- Keeps the upper eye of a lift actuator in the middle of its pin; one stands on each side of the eye.
- Datum: the middle between two steel walls, 188 apart. The eye is 40 wide and centred there.
- The pin is 24.94 across and is pushed in last, through walls, eye and both spacers.
- The eye is 54 across outside.
- Load: under 100 N along the pin, as the actuator leans slightly. The eye rocks a few degrees against the spacer's end.
- About 1 mm of total side play is wanted.
- Damp air under a hood.
- 240 a year.

This is a distance piece that carries almost nothing, so a length of tube does the job. Two spacers and the eye have to fill 188 less 1 mm of play: (188 - 40 - 1) / 2 = 73.5 long.

The bore is 26. With 1 mm over the pin, the pin finds its way through while the spacers hang loose. The outside is 34, which gives a 4 mm wall and a ring that bears well inside the eye's 54.

Stainless tube needs no coating, which the rocking eye would rub off the end faces. It is sawn to length and tumbled to take off the burrs; no face needs turning.

The model, in FreeCAD:

```python
"""Long spacer, along z. Its end at the eye is on z = 0, 20.25 from the middle between the walls."""

import FreeCAD as App
import Part
from FreeCAD import Vector

WALL = 3
POD_IN = 375
HOOD_OUT = 580
TUNNEL_T = 2
FRAME_IN = POD_IN + TUNNEL_T
SPINE_T = 6
SPINE_X = HOOD_OUT - WALL - SPINE_T
BAY_X = FRAME_IN + SPINE_T
RAM_EYE = 40


def sleeve(bore, diameter, length):
    return Part.makeCylinder(diameter / 2, length).cut(Part.makeCylinder(bore / 2, length))


BAY_W = SPINE_X - BAY_X
LONG_SPACER = (26, 34, (BAY_W - RAM_EYE - 1) / 2)

result = sleeve(*LONG_SPACER)
Part.show(result)
```
